When a patrol robot dies on a ramp, a guard hooks a strap to its tail and drags it away. Please design the piece that takes the strap.

It goes on the rear ends of two steel frame tubes, each 20 wide and 40 high with 2 mm walls, whose middles lie 30 mm either side of the centreline. Take the tubes' underside as datum; the ground is 186 mm below it. A bumper crosses 15 mm behind the tube ends, from 20 mm above the datum upward, so the strap must leave below that. Keep at least 100 mm above the ground.

The worst pull is 1,000 N straight back, with all four brakes locked. The strap or hook needs an opening of at least 25 mm. Wet and salt are normal. Yearly need: 40.

A flat plate across both tube ends takes the strap and ties the tubes together in one piece. It is laser-cut from 8 mm S235, which welds to the tubes.

The plate is 80 mm wide, as wide as the pair of tubes, and tapers down to a ring of 28 mm radius round a 30 mm hole. The hole's middle lies 26 mm below the tubes, so the strap runs out clear of the bumper. The lowest point is 132 mm above the ground.

A strap round the lower rim bends the plate out of its plane. Beside the hole 26 mm of metal is left, and the pull acts about 21 mm lower: 1,000 N x 21.5 mm on the 255 mm³ that its rounded edges leave gives 84 MPa. At the tubes' lower edge the full 80 mm width sees about 56 MPa. Both are well under 235.

The laser leaves square edges, and a loaded strap can be cut on them. So the edges of the hole and of the lower rim are rounded to 2 mm on both faces after cutting. Square ones would save little: 78 MPa in place of 84.

The top edge lies 39 mm above the datum. It covers half of the tubes' upper wall and leaves a 1 mm step for the weld, which runs all round each tube end. A plate 3 mm lower would leave a 2 mm slit open into each tube, and salt water would get in there and rust the tubes where no paint reaches.

CAD program (CadQuery, mm):

```python
"""Tow eye. Ties the frame tubes (rails) together at the tail, and takes a strap or a hook.

The origin is the hole's middle, 26 below the tubes' underside; y points up and z through the plate.
FLOOR_Z, RAIL_Z, TOW_TOP and TOW_Z are heights above the ground.
"""

import cadquery as cq

FLOOR_Z = 226
RAIL_X = 30
RAIL_W = 20
RAIL_H = 40
RAIL_Z = FLOOR_Z - RAIL_H
TOW_T, TOW_TOP, TOW_Z, TOW_HOLE, TOW_R = 8, 225, 160, 30, 28  # the top edge lies halfway up the tubes' upper wall, and closes them
TOW_EDGE = 2  # radius on the hole and the lower rim, which would cut a strap if left square

x = RAIL_X + RAIL_W / 2

# the ring is rounded before the plate joins it
ring = (
    cq.Workplane("XY")
    .circle(TOW_R)
    .circle(TOW_HOLE / 2)
    .extrude(TOW_T)
    .edges("%CIRCLE")
    .fillet(TOW_EDGE)
)

# the plate ends inside the ring, clear of the hole's round edges
plate = (
    cq.Workplane("XY")
    .polyline([
        (-x, TOW_TOP - TOW_Z),
        (-x, RAIL_Z - TOW_Z),
        (-TOW_R, 0),
        (TOW_R, 0),
        (x, RAIL_Z - TOW_Z),
        (x, TOW_TOP - TOW_Z),
    ])
    .close()
    .extrude(TOW_T)
    .cut(cq.Workplane("XY").circle((TOW_R + TOW_HOLE / 2) / 2).extrude(TOW_T))
)

result = ring.union(plate)
```
